Design the piece that joins a free-swivelling front wheel to the chassis of a 9 kg robotic mower. Datum: the swivel axis, at ground level.

- Wheel: 90 mm across, 44 mm wide, axle 45 mm high and 30 mm behind the swivel axis, centred on it sideways. Two sealed bearings with a 5/16 in bore sit in it, their outer faces 20 mm from its middle.
- Chassis: two plain bushes, bore 8.04 mm, between heights of 117 and 146 mm. The lower bush's flange faces down and takes the weight through an M8 washer, 1.6 mm thick.
- Push-on clips for 5/16 in shafts are in stock, 1 mm thick.
- Load: the mower's whole weight on one wheel, doubled for a drop: 180 N.
- Endless swivelling; wet grass and soil.
- 100,000 a year.

Bearings and bushes both suit a 5/16 in rod, so one bent rod can be axle, arm and stem, with no weld to rust. I take bright 304 bar, 7.94 mm, bent three times at 12 mm radius.

The rod leaves the wheel on one side only and rises 38 mm from its middle. The axle stays straight out to 26 mm, which leaves room for the clip. The arm crosses at 100 mm, its underside 6 mm above the top of the tread. The worst bending is in the upright leg: 180 N x 38 mm over a section modulus of 49 mm³ gives 139 MPa, below the roughly 205 MPa at which annealed 304 yields.

The washer rests on a 2.5 mm spring pin through the stem. Its hole runs sideways, so it lies on the neutral line of the bending that the trail causes. It sits just above a bend, so it is drilled after bending. Clips hold the wheel and the stem's top, and the ends are chamfered for them.

CAD program (CadQuery, mm):

```python
"""Caster stem."""

import cadquery as cq

TRAIL = 30
CASTER_R = 45
STEM, STEM_BEND, STEM_LEG, STEM_ARM, STEM_TOP, STEM_END, STEM_CHAMFER = 7.938, 12, 38, 100, 150, 24, 0.6
TOWER_FOOT = 118
STEM_WASHER, STEM_PIN = (8.4, 16, 1.6), (2.5, 14)  # the lower bush stands on a washer, and that on a cross pin through the stem
STEM_WASHER_Z = TOWER_FOOT - 1 - STEM_WASHER[2]
STEM_PIN_Z = STEM_WASHER_Z - STEM_PIN[0] / 2


def stem_path():
    """Corners of the caster's rod, from the axle's end to the top of the stem."""
    return [
        cq.Vector(-STEM_END, TRAIL, CASTER_R),
        cq.Vector(STEM_LEG, TRAIL, CASTER_R),
        cq.Vector(STEM_LEG, TRAIL, STEM_ARM),
        cq.Vector(0, 0, STEM_ARM),
        cq.Vector(0, 0, STEM_TOP),
    ]


corners = stem_path()
edges = []
start = corners[0]
for before, p, after in zip(corners, corners[1:], corners[2:]):
    a, b = (p - before).normalized(), (after - p).normalized()
    bend_start, bend_end = p - a * STEM_BEND, p + b * STEM_BEND
    edges.append(cq.Edge.makeLine(start, bend_start))
    edges.append(cq.Edge.makeTangentArc(bend_start, a, bend_end))
    start = bend_end
edges.append(cq.Edge.makeLine(start, corners[-1]))
path = cq.Wire.assembleEdges(edges)

stem = (
    cq.Workplane("YZ", origin=corners[0].toTuple())
    .circle(STEM / 2)
    .sweep(path, transition="transformed")
    .faces("%PLANE")
    .edges()
    .chamfer(STEM_CHAMFER)
)
pin = cq.Workplane("YZ", origin=(-STEM, 0, STEM_PIN_Z)).circle(STEM_PIN[0] / 2).extrude(2 * STEM)

result = stem.cut(pin)
```
